- Carries the pivot of a sprung castor arm on the floor plate of an indoor robot.
- Datum: middle of the bracket's foot, on the plate's top face.
- The arm's fork is 44 mm wide over its sides, with a 1 mm bush flange on each. It turns 3° each way on an 8 mm pin that lies along y, 30 mm up.
- The plate offers M5 threads at (0, ±8) mm, and 4 mm dowels at (9, 12) and (-9, -12) mm that stand 6 mm proud.
- Hard braking presses the castor up with 60 N, 72 mm from the pin; the arm's far end is held at 146 mm. That leaves 30 N on the pin; allow 100 N for knocks at floor joints.
- The arm's far end has a slot around a fixed post, with 0.8 mm of play a side, so the pin's heading must be right.
- 2,000 a year.

Two ears and a foot make a U, and bending it from one sheet keeps both ears tied together. I take 3 mm mild steel, zinc-plated. Even with all 100 N on one ear, the pin's bearing pressure is 100 / (8 × 3) = 4 MPa.

Over its flanges the fork measures 46 mm. I set the ears 46.8 mm apart, which leaves 0.4 mm a side. They are 30 mm wide and 40 mm high, rounded at the top.

Bending alone doesn't place a bore well enough for the pin. So the dowels' holes are milled after bending, and a jig that sits on them drills both ears in line. One dowel gets a round 4.02 mm hole. The other gets a 5 mm slot pointing at the first, so scatter in their 30 mm spacing can't jam the bracket, yet its heading is fixed.

The model, in CadQuery:

```python
"""Pivot bracket."""

import math
import cadquery as cq

SKIRT_Z = 10
CLEAR = {3: 3.4, 3.5: 3.9, 4: 4.5, 5: 5.5, 6: 6.6}  # clearance holes, ISO 273 medium
CHASSIS_T = 4
DECK = SKIRT_Z + CHASSIS_T  # top of the chassis
THICK = 3
DOWEL_D = 4
DOWEL_FIT = 0.02
DOWEL_SLOT = (5, DOWEL_D + DOWEL_FIT)  # the second dowel of a pair stands in a slot that points at the first
PIVOT_Z = 44
FORK_W = 44
PIN_D = 8
EAR_GAP = 1.4
EAR_L = 30
EAR_R = 10
EAR_FIX = 16
EAR_SPAN, EAR_DOWELS = FORK_W + 2 * EAR_GAP, [(9, 12), (-9, -12)]
EAR_SLOT_ANGLE = math.degrees(math.atan2(EAR_DOWELS[0][1], EAR_DOWELS[0][0]))
UP = (True, True, False)
SIDES = (1, -1)  # left, right

EAR_H = PIVOT_Z - DECK + EAR_R

inside = (
    cq.Workplane("XY", origin=(0, 0, THICK))
    .box(2 * EAR_L, EAR_SPAN, EAR_H, centered=UP)
    .edges("|X and <Z")
    .fillet(THICK)
)
bracket = (
    cq.Workplane("XY")
    .box(EAR_L, EAR_SPAN + 2 * THICK, EAR_H, centered=UP)
    .edges("|X and <Z")
    .fillet(2 * THICK)
    .cut(inside)
    .edges("|Y and >Z")
    .fillet(EAR_R)
)
bracket = (
    bracket.copyWorkplane(cq.Workplane("XZ", origin=(0, 0, PIVOT_Z - DECK)))
    .circle(PIN_D / 2)
    .extrude(EAR_SPAN, both=True, combine="cut")
)
bracket = (
    bracket.copyWorkplane(cq.Workplane("XY"))
    .pushPoints([(0, s * EAR_FIX / 2) for s in SIDES])
    .circle(CLEAR[5] / 2)
    .cutBlind(THICK)
)
bracket = (
    bracket.copyWorkplane(cq.Workplane("XY"))
    .pushPoints(EAR_DOWELS[:1])
    .circle((DOWEL_D + DOWEL_FIT) / 2)
    .cutBlind(THICK)
)
bracket = (
    bracket.copyWorkplane(cq.Workplane("XY"))
    .pushPoints(EAR_DOWELS[1:])
    .slot2D(*DOWEL_SLOT, angle=EAR_SLOT_ANGLE)
    .cutBlind(THICK)
)

result = bracket
```
